This cover is the bumper at the leading end of a delivery robot. Pushed in, it closes a switch, and after 2.5 mm it must land firmly; knocks reach 200 N. Datum: floor and body axis, y toward this end, mm.

- Shape: round body, radius 234 at z 60, 245 at z 180, 243 at z 229; cover z 63 to 228.5. At y = 0 it laps the other end's skirt, which also moves.
- Guides: four fixed 7.1 mm pins ending at x ±150, y 164, z 120 and 205, with 12 mm washers outside. Springs of 10 mm diameter push outward at y 162.
- Switch pads: x ±150, z 157, face at y 156.
- Steel stays to land on: face at y 150, x 124 to 176.
- It carries 14 mm sonars at z 182 (x 0, ±110), 15 mm range sensors looking 20° down at x ±55, z 205, and a 20 mm rocker switch at x 0, z 128.
- A foam pad is glued to its outside, x ±195, z 144 to 172, 24 mm thick. It gives 15 mm while the robot brakes.

3,000 a year.

A curved skin with this many seats is a moulding: ABS, 3 mm thick. The mould opens along y, so the belly of the body is no undercut, and every recess and sensor hole runs the same way. The range sensors keep that rule too: their bores follow the pull, and only their seats slant by 20 degrees.

The guides run in 7.9 mm holes, loose enough to slide when the skirt is hit at one side. Each hole lies in a 13.5 mm well, so washers and screws are reached from outside.

Two hollow fingers end 0.5 mm from the switch pads. Four props, 12 mm outside and 9 inside, end 2.5 mm from the stays. A knock in the middle, at the height of the upper pair, puts 100 N on each, or 100 / 49.5 mm² = 2 MPa. One straight in front of a prop puts all 200 N on it, or 4 MPa, about a tenth of what ABS bears. The skin between them is still to be tested.

At the seam a rebate lets either skirt move in by its 2.5 mm, though not both at once.

The part in FreeCAD (millimetres):

```python
"""Rear skirt. The robot's door is its front, and it drives rear first, toward +y."""

import FreeCAD as App
import Part
from FreeCAD import Vector
from math import radians, tan

FRONT = Vector(0, -1, 0)
BACK = Vector(0, 1, 0)
WALL = 3
SEAM = 0.5
DRAFT = 1
LAP = 2.5  # tongue between front and rear halves
SKIN = [(214, 10), (234, 60), (241, 100), (244, 140), (245, 180), (243, 229), (238, 261), (230, 305), (222, 360),
        (215, 440), (211, 520), (209, 636), (208.5, 760), (207, 880), (205, 990)]  # radius, height
SKIRT_Z = 63
RING_Z = 229
SONAR_D = 14
REAR_SONARS = [(0, 232, 182), (-110, 203, 182), (110, 203, 182)]
STAIR_SENSORS, STAIR_TILT, STAIR_BORE = [(-55, 226, 205), (55, 226, 205)], 20, 18  # they meet the floor 650 ahead of the casters
SWITCH_AT, SWITCH_HOLE = (0, 234, 128), 20.2
BASE_Z = 82
BASE_T = 8
BASE_TOP = BASE_Z + BASE_T
SIDES = (-1, 1)
POST_D, POST_X, POST_Y = 12, 130, 142
SHEET = 2  # brackets
STAY_HOLES = (30, 115)
SWITCH_WELL = 30
SKIRT_STAY, BUMPER_TRAVEL = (150, POST_Y + POST_D / 2 + SHEET), 2.5
BUMPER_SPRING_L = 12
PILLAR_D = 7.1
BUMPER_PLAY = 0.8
BUMPER_WELL = 13.5
BUMPER_SWITCH, FINGER_Z, FINGER_GAP = (14, 30, 6), 157, 0.5
PROP_D, PROP_Z = 12, [BASE_TOP + h for h in STAY_HOLES]


def block(x0, x1, y0, y1, z0, z1):
    return Part.makeBox(x1 - x0, y1 - y0, z1 - z0, Vector(x0, y0, z0))


def peg(at, way, d, length, draft=0.0):
    """A cylinder from a point along a direction; with draft it widens on the way."""
    if draft:
        return Part.makeCone(d / 2, d / 2 + length * tan(radians(draft)), length, Vector(*at), way)
    return Part.makeCylinder(d / 2, length, Vector(*at), way)


def skin(inset=0.0):
    """The round body from floor to top. The seam of its face is turned away from the piece."""
    points = [Vector(0, inset - r, z) for r, z in SKIN]
    side = Part.BSplineCurve()
    side.interpolate(points)
    rest = Part.makePolygon([points[-1], Vector(0, 0, SKIN[-1][1]), Vector(0, 0, SKIN[0][1]), points[0]])
    profile = Part.Face(Part.Wire([side.toShape()] + rest.Edges))
    return profile.revolve(Vector(0, 0, 0), Vector(0, 0, 1), 360)


def hollow(cover, room, pads):
    """Takes the room out of a cover, and leaves pads standing."""
    return cover.cut(room.cut(pads))


def cut_lap(cover, travel=0.0):
    """Leaves the rear half with the rebate for the front half's tongue; the halves can close up by travel."""
    cover = cover.cut(block(-300, 300, -300, SEAM / 2, 0, 1000))
    return cover.cut(block(-300, 300, -10, LAP + 0.3 + travel / 2, 20, 980).common(skin(WALL / 2 - 0.1)))


def rear_well(at, d, grow=0.0):
    """A round recess in a rear cover, from its floor outward."""
    return peg((at[0], at[1] - grow, at[2]), BACK, d + 2 * grow, 40, DRAFT)


def stair_seat(at):
    return App.Placement(Vector(*at), App.Rotation(Vector(1, 0, 0), -90 - STAIR_TILT))


def stair_tube(at, d):
    """A cylinder along the mould's pull that starts on the sensor's slanted seat."""
    outward = block(-50, 50, -50, 50, 0, 100).transformed(stair_seat(at).toMatrix())
    return peg((at[0], at[1] - 8, at[2]), BACK, d, 38, DRAFT).common(outward)


SPRING_END_Y = SKIRT_STAY[1] + BUMPER_SPRING_L
SKIRT_WELLS = [(s * SKIRT_STAY[0], SPRING_END_Y + SHEET, BASE_TOP + h) for s in SIDES for h in STAY_HOLES]


def skirt_half(sonars, pads):
    skirt = skin().common(block(-300, 300, -300, 300, SKIRT_Z, RING_Z - SEAM))
    skirt = skirt.makeFillet(2, [e for e in skirt.Edges if abs(e.CenterOfMass.z - SKIRT_Z) < 0.01])
    tubes = [peg(at, BACK, SONAR_D + 5.4, 30, DRAFT) for at in sonars]
    props = [(POST_X, SKIRT_STAY[1] + BUMPER_TRAVEL, z) for z in PROP_Z]
    finger = (SKIRT_STAY[0], SKIRT_STAY[1] + BUMPER_SWITCH[2] + FINGER_GAP, FINGER_Z)
    tips = [(s * x, y, z) for x, y, z in (*props, finger) for s in SIDES]
    tubes += [peg(at, BACK, PROP_D, 60, 0.6).cut(peg(at, BACK, PROP_D - 3, 60, -0.55)) for at in tips]
    skirt = hollow(skirt, skin(WALL), tubes + pads)
    skirt = cut_lap(skirt, BUMPER_TRAVEL)
    return skirt.cut([peg(at, BACK, SONAR_D + 0.4, 30, DRAFT) for at in sonars])


pads = [rear_well(SWITCH_AT, SWITCH_WELL, WALL), *(rear_well(at, BUMPER_WELL, SHEET) for at in SKIRT_WELLS),
        *(stair_tube(at, STAIR_BORE + 5) for at in STAIR_SENSORS)]
skirt = skirt_half(REAR_SONARS, pads)
skirt = skirt.cut(rear_well(SWITCH_AT, SWITCH_WELL))
skirt = skirt.cut(peg(SWITCH_AT, FRONT, SWITCH_HOLE, WALL))
for at in SKIRT_WELLS:
    skirt = skirt.cut(rear_well(at, BUMPER_WELL))
    skirt = skirt.cut(peg(at, FRONT, PILLAR_D + BUMPER_PLAY, SHEET))
for at in STAIR_SENSORS:
    skirt = skirt.cut(stair_tube(at, STAIR_BORE))

result = skirt
Part.show(result)
```
